A robot's turntable needs a tab that trips a limit switch on the fixed base once a turn. Measured from the turning axis, the table offers a flat rim from radius 287 to 315, with two M10 threads at radius 302, 14 to either side of the tab's centreline. The switch is an option and is placed to suit the tab, outside the table's edge at radius 320. A fixed guard passes over the tab: its roof is 15 above the rim from radius 330 outward, and its wall stands at 410. The switch takes a few newtons to trip, and the air carries weld spatter. Output is 1,500 a year.

With so little force on it, this can be a flat piece of plate. I choose 6 mm S235, laser-cut, tumbled and painted. Under the guard's roof that leaves 9 mm.

The root is 52 wide, which takes two 11 mm holes for the M10 screws with 6.5 of metal outside each. It starts at radius 290, on the flat of the rim. The screw heads are 10 high and would rise to 16, above the roof's level, but they end near radius 310 and the roof only begins at 330.

From radius 318 the tab tapers to 28 wide at its tip, at 372. It stands 52 out past the table's edge, where the lever can reach it. The tip stays 38 inside the guard's wall. All corners are rounded, by 4 to 10 mm.

CAD program (OpenSCAD, mm):

```openscad
// J1 dog.

$fn = 96;

eps = 1;

CLEAR_M10 = 11;
DOG_SCREWS = [[302, -14], [302, 14]];
DOG_THICK = 6;  // the dog trips a J1 limit switch, which is an option and isn't fitted
points = [[290, -26, 4], [318, -26, 10], [372, -14, 5], [372, 14, 5], [318, 26, 10], [290, 26, 4]];

function xy(p) = [p[0], p[1]];
function unit(v) = v / norm(v);

// The arc that rounds a corner of a convex, counterclockwise outline.
function corner_arc(before, here, after) =
    let (
        tip = xy(here),
        radius = here[2],
        back = unit(xy(before) - tip),
        on = unit(xy(after) - tip),
        half = acos(back * on) / 2,
        centre = tip + unit(back + on) * radius / sin(half),
        start = atan2(-back[1], -back[0]) - 90,
        turn = 180 - 2 * half,
        steps = ceil($fn * turn / 360)
    )
    [for (i = [0:steps])
        let (a = start + turn * i / steps)
        centre + radius * [cos(a), sin(a)]];

// A face through points (u, v, radius), each corner round.
module outline(points) {
    n = len(points);
    polygon([for (i = [0:n - 1])
        each corner_arc(points[(i + n - 1) % n], points[i], points[(i + 1) % n])]);
}

difference() {
    linear_extrude(DOG_THICK)
        outline(points);

    for (spot = DOG_SCREWS)
        translate([spot[0], spot[1], -eps])
            cylinder(d = CLEAR_M10, h = DOG_THICK + 2 * eps);
}
```
